In a screenless granulator, toothed rollers nibble sprue fragments against fixed combs. This comb serves the middle roller. Widths count from the roller's middle, other distances from the rotor's axis.

- Roller: 100 mm across, 80 mm long. Seven toothed rings at 12 mm pitch are 7 mm high, 7.9 mm wide at the root and 4.1 mm at the tip. The gap must be 0.4 mm and adjustable.
- Hooks turn on both sides, with flanks at 40 mm and tips at 125 mm radius.
- Seat: flat, 16 mm under the radial plane that holds the cutting edge. It runs from 54 mm to a shoulder at 140.5 mm, with M10 threads at ±20 mm, 85 mm out.
- Neighbouring combs reach to 47.5 mm behind the hooks. Scrap must not slip between.
- The rotor presses the comb onto its seat, with 400 N m at stall. It reverses briefly.
- 300 a year.

With no screen, the comb's teeth must follow the roller's grooves closely. Six teeth, 7 mm high, 7.3 mm wide at the root and 3.5 mm at the tip, enter the six grooves with 0.4 mm all round.

The comb is D2 tool steel, milled and hardened. Its teeth are wire-cut only afterwards, so that distortion can't eat the gap. Two slots, 11 × 13 mm, let it slide on its M10 bolts for setting.

The top face lies on the radial plane and carries the cutting edge. Below it, the tooth tips fall back by 10°, so only the edge runs close to the roller.

At stall one tooth might take 400 / 0.0434 = 9.2 kN at its tip. Its root then bends at 9,200 × 7 / (7.3 × 16² / 6) = 210 MPa, which hardened D2 carries.

The flanks pass the hooks at 0.5 mm. From 128 mm outward, wings widen the comb to ±47 mm and close the space behind the hooks' tips.

The part in CadQuery (millimetres):

```python
"""Comb."""

from math import radians, tan
import cadquery as cq

ROLLER_D = 100
ROLLER_L = 80
TOOTH_H, TOOTH_ROOT, TOOTH_TIP, TOOTH_PITCH, RINGS = 7, 7.9, 4.1, 12, 7
HOOK_T = 14.5
CUT_GAP, SIDE_GAP = 0.4, 0.5
STACK_PITCH = ROLLER_L + HOOK_T
RING_X = [(k - (RINGS - 1) / 2) * TOOTH_PITCH for k in range(RINGS)]
COMB_T = 16
COMB_BACK = 140
COMB_RELIEF = 10
WING_FROM, WING_R = 128, 4.2  # the combs' wings meet beyond the hooks' tips
COMB_BOLTS = [(-20, 85), (20, 85)]
CLEAR = {3: 3.4, 4: 4.5, 5: 5.5, 6: 6.6, 8: 9, 10: 11, 12: 13.5}


def both_halves(half):
    return [(-u, v) for u, v in reversed(half)] + list(half)


COMB_TIP, COMB_FLOOR, COMB_HALF = ROLLER_D / 2 - TOOTH_H + CUT_GAP, ROLLER_D / 2 + CUT_GAP, ROLLER_L / 2 - SIDE_GAP
COMB_SLOT = both_halves([(TOOTH_TIP / 2 + 0.75 * CUT_GAP, COMB_FLOOR), (TOOTH_ROOT / 2 + 0.75 * CUT_GAP, COMB_TIP)])
COMB_TEETH = [(-COMB_HALF, COMB_FLOOR), *[(x + u, y) for x in RING_X for u, y in COMB_SLOT][2:-2], (COMB_HALF, COMB_FLOOR)]
COMB_WEDGE = [(COMB_TIP, 0), (COMB_TIP, -COMB_T), (COMB_TIP + COMB_T * tan(radians(COMB_RELIEF)), -COMB_T)]  # the relief under the cutting edge


def winged_comb():
    """The top face, z = 0, lies on a radius of the rotor, which runs along y."""
    reach = (STACK_PITCH - SIDE_GAP) / 2
    wings = both_halves([(reach, COMB_BACK), (reach, WING_FROM), (COMB_HALF, WING_FROM)])
    roots = cq.selectors.BoxSelector(
        (-COMB_HALF + 0.1, COMB_FLOOR - 0.1, -COMB_T), (COMB_HALF - 0.1, COMB_FLOOR + 0.1, 0)
    )
    wing_corners = cq.selectors.BoxSelector(
        (-COMB_HALF - 0.1, WING_FROM - 0.1, -COMB_T), (COMB_HALF + 0.1, WING_FROM + 0.1, 0)
    )
    wedge = cq.Workplane("YZ").polyline(COMB_WEDGE).close().extrude(COMB_HALF, both=True)
    return (
        cq.Workplane("XY")
        .polyline([*COMB_TEETH, *reversed(wings)])
        .close()
        .pushPoints(COMB_BOLTS)
        .slot2D(CLEAR[10] + 2, CLEAR[10], 90)
        .extrude(-COMB_T)
        .edges("|Z")
        .edges(roots)
        .fillet(0.5)
        .edges("|Z")
        .edges(wing_corners)
        .fillet(WING_R)
        .cut(wedge)
    )


result = winged_comb()
```
